A sliding table that carries foam blocks runs on four guide blocks. Its frame sits higher than they do, and this piece fills the gap at each one.

Datum: centre of the guide block's top face.
- Below: that face, 58 mm along the travel and 48 mm across, with four M6 threads at 35 x 35 mm, 9 mm deep.
- Above: a flat 12 mm plate with the same hole pattern. The gap between the faces is 32 mm.
- M6 x 50 screws come down through the plate into the guide block.
- Load: 4.4 kN downward if the table rests on two of its four guide blocks, and 1.25 kN along the travel at the drive's peak.
- Foam dust, dry.
- 160 a year.

This is a plain column under low pressure: 4,400 / (58 × 48 − 137) = 1.7 MPa, with the four holes taken off. Aluminium carries that easily, so I saw the piece from 6061 flat bar, drill it and have it anodised. The spacer then adds no paint to the clamped stack, where it could creep and loosen the screws.

The footprint is 60 x 50 mm, which covers the whole top of the guide block with 1 mm to spare on each side. The height is the 32 mm gap.

Four 6.6 mm through holes sit at 35 x 35 mm. They leave the M6 screws 0.3 mm all round, so the guide block can find its line on the rail before it is tightened. Through plate and spacer the screws use 44 of their 50 mm, which leaves 6 mm in the thread and keeps them off its bottom.

The part in build123d (millimetres):

```python
"""Block spacer."""

from itertools import product as grid
from build123d import *

RIGHT = (1, 0, 0)
BACK = (0, 1, 0)
UP = (0, 0, 1)
CUT = Mode.SUBTRACT
CLEAR = {3: 3.4, 4: 4.5, 5: 5.5, 6: 6.6, 8: 9, 10: 11, 12: 13.5, 16: 17.5}
TRACK_TOP = 250
BLOCK_H = 36
BLOCK_HOLES = 35
PROFILE = 40
CARRIER_TOP = TRACK_TOP + PROFILE
CARRIAGE_LOW = 370
BLOCK_PAD_T = 12


def at(point, z=UP, x=None):
    """A place with its origin at the point and its z and x axes along these ways."""
    z = Vector(z).normalized()
    x = Vector(x) if x is not None else Vector(BACK if abs(z.X) > 0.6 else RIGHT)
    return Plane(point, x_dir=x - z * x.dot(z), z_dir=z).location


def square(across, along=None):
    """The corners of a hole pattern about the origin."""
    return list(grid((-across / 2, across / 2), (-(along or across) / 2, (along or across) / 2)))


def level(points, z):
    return [(x, y, z) for x, y in points]


def block(x0, x1, y0, y1, z0, z1, mode=Mode.ADD):
    with Locations((x0, y0, z0)):
        Box(x1 - x0, y1 - y0, z1 - z0, align=Align.MIN, mode=mode)


def boss(d, length, *points, way=UP, mode=Mode.ADD):
    with Locations(*[at(p, way) for p in points or [(0, 0, 0)]]):
        Cylinder(d / 2, length, align=(Align.CENTER, Align.CENTER, Align.MIN), mode=mode)


def drill(d, depth, points, way=UP):
    boss(d, depth, *points, way=way, mode=CUT)


with BuildPart() as p:
    block(-30, 30, -25, 25, 0, CARRIAGE_LOW - BLOCK_PAD_T - CARRIER_TOP - BLOCK_H)
    drill(CLEAR[6], 40, level(square(BLOCK_HOLES), 0))

result = p.part
```
